A motor's water jacket needs a place to screw in each of its two hoses. The jacket is a tube of 304 stainless, 85 mm outside with a wall of only 1.5 mm, and the water passes through an 8.8 mm radial hole. The hose fitting is G1/8 and needs 8 mm of thread; its end may stand up to 15 mm above the tube. Water is at 6 bar, and fitters will tighten hoses here with a spanner. The two ports are 63 mm apart along the tube, and 600 of these pieces are needed a year.

A wall of 1.5 mm can't hold a G1/8 thread or screws, so the thread needs its own body, welded on. I turn it from 304 bar, the tube's own metal: it welds readily and the water meets no second metal.

Pressure is minor, 0.6 MPa on the thread's 74 mm², or 45 N. The spanner's torque matters more, so the foot spreads to 20 mm to give a long weld well outside the hole. Its underside is milled to the tube's 42.5 mm radius, so it sits without a gap.

The boss stands 12 mm high. The thread takes the outer 8 mm, and the 4 mm below it stays at the 8.8 mm core, which keeps the thread away from the weld. Above the foot the body is 17 mm across, then 14.5 at the tip, where 2.4 mm of wall remains round the thread.

The part in CadQuery (millimetres):

```python
"""Port boss."""

import cadquery as cq

SLEEVE_D = 85
PORT_THREAD = 9.728
PORT_DRILL = 8.8
PORT_DEPTH = 8
BOSS_FOOT_D, BOSS_D, BOSS_TIP_D, BOSS_STEP, BOSS_H, BOSS_UNDER = 20, 17, 14.5, 8.5, 12, 1.5
BOSS_CHAMFER = 0.5

BOSS_OUTSIDE = [
    (BOSS_FOOT_D / 2, -BOSS_UNDER),
    (BOSS_FOOT_D / 2, 0.5),
    (BOSS_D / 2, 2),
    (BOSS_D / 2, BOSS_STEP - BOSS_CHAMFER),
    (BOSS_D / 2 - BOSS_CHAMFER, BOSS_STEP),
    (BOSS_TIP_D / 2, BOSS_STEP),
    (BOSS_TIP_D / 2, BOSS_H - BOSS_CHAMFER),
    (BOSS_TIP_D / 2 - BOSS_CHAMFER, BOSS_H),
]
BOSS_INSIDE = [
    (PORT_DRILL / 2, -BOSS_UNDER),
    (PORT_DRILL / 2, BOSS_H - PORT_DEPTH),
    (PORT_THREAD / 2, BOSS_H - PORT_DEPTH),
    (PORT_THREAD / 2, BOSS_H),
]

boss = (
    cq.Workplane("XZ")
    .polyline(BOSS_OUTSIDE + BOSS_INSIDE[::-1])
    .close()
    .revolve(360, (0, 0, 0), (0, 1, 0))
)

# the saddle, where it is TIG-welded to the jacket
saddle = (
    cq.Workplane("YZ")
    .center(0, -SLEEVE_D / 2)
    .circle(SLEEVE_D / 2)
    .extrude(BOSS_FOOT_D, both=True)
)

result = boss.cut(saddle)
```
